A serving robot is styled as a waitress. This part is the front of her upper body, a hollow skin from waist to neck. Datum: the side-seam plane, where it meets the back half; heights are from the waist plate.
- Height: from 4 mm above the waist plate, to leave play, up to the neck at 418 mm.
- Shoulder plates close the sides at y = ±147 and are bonded on.
- Inside, a mast's front face stands 76 mm ahead of the seam.
- Outside, a console's rear face stands 101 mm ahead of the seam, up to a height of 80 mm. Above that the front is free for the figure's shape.
- A 5 mm indicator lamp shows at the throat, at 405 mm.
- Guests may lean on it with 60 N.
- Painted appearance. 300 a year, with a small tooling budget and no glass-fibre lay-up.

A large, curved, painted skin at 300 a year points to vacuum forming: one simple tool and no matched mould. The material is ABS, which forms, bonds and paints well. The wall is 3 mm, but the sheet must be thicker, for it thins as it stretches. With the tool's end faces, the moulding has about twice the area of its outline: 6 mm sheet leaves about 3 mm on average, and 3 mm sheet would leave only 1.5 mm.

Splitting the body at the side seams lets the chest come off its tool straight forward. The flanks lean by 3° so that they release.

The waist is the tight place. Skin and clearances must share the 25 mm between mast and console. The front stays within about 98 mm of the seam up to the console's top, which leaves 3 mm or more outside and about 14 mm to the mast inside. Above the console it swells to 169 mm at the bust.

The sides are trimmed flat at the shoulders, a 0.1 mm glue line short of the plates. The plates then brace the open edges against a leaning guest. The lamp's 5.2 mm hole is drilled square to the skin after trimming.

The part in CadQuery (millimetres):

```python
"""Chest. It faces -x; the side-seam plane lies at x = -35 and the top of the waist plate at z = 940."""

import math
import cadquery as cq

WALL, BOND = 3, 0.1
SPINE_X = -35
WAIST_Z = 940
COLLAR_Z = 1358
WAIST_GAP = 4
SHOULDER_Y = 150
BELT_Z = (950, 974, 983)
LAMP_Z, LAMP_HOLE = 1345, 5.2                             # for a 5 mm LED
TORSO = [(910, -128, SPINE_X, 80, 130, 2.4, 2.5), (WAIST_Z, -128, SPINE_X, 83, 130, 2.4, 2.5),
         (BELT_Z[0], -131, SPINE_X, 89, 135, 2.4, 2.6), (BELT_Z[1], -131, SPINE_X, 91, 135, 2.4, 2.9),
         (BELT_Z[2], -128, SPINE_X, 90, 130, 2.4, 2.8),
         (1025, -133, SPINE_X, 97, 131, 2.4, 3.2), (1070, -158, SPINE_X, 98, 133, 2.4, 3.2), (1125, -186, SPINE_X, 96, 134, 2.5, 3.1),
         (1192, -204, SPINE_X, 90, 137, 2.6, 2.8), (1240, -189, SPINE_X, 81, 164, 2.4, 2.5), (1278, -157, SPINE_X, 68, 164, 2.2, 2.3),
         (1312, -126, SPINE_X, 53, 153, 2.1, 2.1), (1334, -106, SPINE_X, 40, 116, 2, 2), (1348, -94, SPINE_X, 30, 70, 2, 2),
         (COLLAR_Z, -87, SPINE_X, 25, 55, 2, 2), (1368, -82, SPINE_X, 20, 49, 2, 2), (1392, -78, SPINE_X, 16, 44, 2, 2)]
TORSO_DRAFT = 3                                           # on the flanks


def block(x, y, z):
    """A box between two values on each axis."""
    (x0, x1), (y0, y1), (z0, z1) = x, y, z
    return cq.Workplane("XY").box(x1 - x0, y1 - y0, z1 - z0, centered=False).translate((x0, y0, z0))


def surface(rows, draft=0):
    """point(u, angle, inset) on a smooth skin through the rows: u runs from 0 to 1 along it, the angle round it from the front."""
    lean = math.tan(math.radians(draft))
    steps = [max(math.hypot(b[0] - a[0], b[1] - a[1]), math.hypot(b[0] - a[0], b[3] - a[3]), abs(a[4] - b[4]) / 2)
             for a, b in zip(rows, rows[1:])]
    marks = [0]
    for step in steps:
        marks.append(marks[-1] + step)
    rates = [[(q - p) / h for p, q in zip(a, b)] for a, b, h in zip(rows, rows[1:], steps)]
    slopes = [rates[0], *([2 * p * q / (p + q) if p * q > 0 else 0 for p, q in zip(a, b)] for a, b in zip(rates, rates[1:])), rates[-1]]

    def outside(u, angle):
        k = sum(u * marks[-1] > m for m in marks[1:-1])
        t, h = (u * marks[-1] - marks[k]) / steps[k], steps[k]
        z, fore, wide, aft, half, n_fore, n_aft = (
            (1 - t) ** 2 * ((1 + 2 * t) * a + t * h * p) + t * t * ((3 - 2 * t) * b + (t - 1) * h * q)
            for a, b, p, q in zip(rows[k], rows[k + 1], slopes[k], slopes[k + 1]))
        c, s = math.cos(math.radians(angle)), math.sin(math.radians(angle))
        x, n = (fore, n_fore) if c > 0 else (aft, n_aft)
        r = (abs(c) ** n + abs(s) ** n) ** (-1 / n)
        return cq.Vector(wide + (x - wide) * r * abs(c), (half - lean * abs((x - wide) * r * c)) * r * s, z)

    def point(u, angle, inset=0):
        if not inset:
            return outside(u, angle)
        along, around = outside(u + 1e-4, angle) - outside(u - 1e-4, angle), outside(u, angle + 0.01) - outside(u, angle - 0.01)
        return outside(u, angle) + around.cross(along).normalized() * inset
    return point


torso = surface(TORSO, TORSO_DRAFT)


def where(point, angle, height):
    """The u at which the skin's line at that angle rises through a height."""
    low, high = 0, 1
    while high - low > 1e-6:
        u = (low + high) / 2
        low, high = (low, u) if point(u, angle).z > height else (u, high)
    return u


def flattened(points):
    z = sum(p.z for p in points) / len(points)
    return [cq.Vector(p.x, p.y, z) for p in points]


def sections(point, inset=0, past=0, points=20, count=120):
    """Points on the sections of the front half skin, running so many degrees past its parting."""
    reach = 90 + past
    for i in range(count + 1):
        arc = [point(i / count, -reach + 2 * reach * k / points, inset) for k in range(points + 1)]
        yield arc if 0 < i < count else flattened(arc)


def spline(points):
    return cq.Edge.makeSpline(points, parameters=list(range(len(points))))


def skin(point, inset=0, past=0):
    return cq.Workplane(obj=cq.Solid.makeLoft(
        [cq.Wire.assembleEdges([spline(arc), cq.Edge.makeLine(arc[-1], arc[0])]) for arc in sections(point, inset, past)]))


# The block to which the shell is trimmed: a glue line short of what it meets.
trim = block(x=(-300 + BOND, SPINE_X - BOND),
             y=(WALL - SHOULDER_Y + BOND, SHOULDER_Y - WALL - BOND),
             z=(WAIST_Z + WAIST_GAP + BOND, COLLAR_Z - BOND))

LAMP_U = where(torso, 0, LAMP_Z)
LAMP = cq.Plane(origin=torso(LAMP_U, 0, WALL), normal=torso(LAMP_U, 0) - torso(LAMP_U, 0, WALL))

result = (
    skin(torso)
    .intersect(trim)
    .cut(skin(torso, WALL, 5))
    .cut(cq.Workplane(LAMP).circle(LAMP_HOLE / 2).extrude(6, both=True))
)
```
